- Closes part of the gap in the walking surface between two chain conveyors set end to end.
- Datum: the end of the first conveyor's top plate, on its underside.
- The second conveyor's top plate starts 84 mm further on, at the same level. Both are 3 mm thick.
- An end beam, its top at that level, lies from 25 mm short of the datum to 55 mm past it; its corners have a radius of 8 mm. It moves toward the second conveyor when the chains are tightened.
- The top plates lie in rows 446 mm apart and are at least 402 mm wide. The chains between the rows turn down before and behind the gap.
- Pallets ride clear above. A fitter may step on it: 1 kN at the free edge.
- Ten a year.

I use the same 3 mm S235 as the top plates, so the surface stays level. The plate is laser-cut to 70 x 358 mm with small corner radii and welded to the end beam.

Lengthwise it starts 5 mm after the first top plate and ends 9 mm before the second. The 9 mm is the room the beam has to move when the chains are tightened; a longer plate would meet its neighbour sooner.

Across, it measures 358 mm and stays at least 22 mm inside the edges of the top plates.

The beam's flat top carries 42 mm of it, and 28 mm stand free. A foot at the edge bears on about 100 mm of the width. Without help from the plate beside it, that gives 1,000 x 28 / (100 x 3² / 6) = 187 MPa, under the 235 MPa at which S235 yields, so no stiffening fold is needed.

CAD program (OpenSCAD, mm):

```openscad
// Transfer plate. The origin is the middle of its underside, 40 mm past the datum; x runs toward the second conveyor.

$fn = 96;

DECK_PLATE_T = 3;
STRAND_PITCH = 446;
STRAND_GAP = 44;

w = 70;
h = STRAND_PITCH - 2 * STRAND_GAP;
t = DECK_PLATE_T;
radius = 4;

// A flat outline with rounded corners, t thick from the plane.
module plate(size, t, radius = 4) {
    linear_extrude(height = t)
        offset(r = radius)
            offset(delta = -radius)
                square(size, center = true);
}

plate([w, h], t, radius);
```
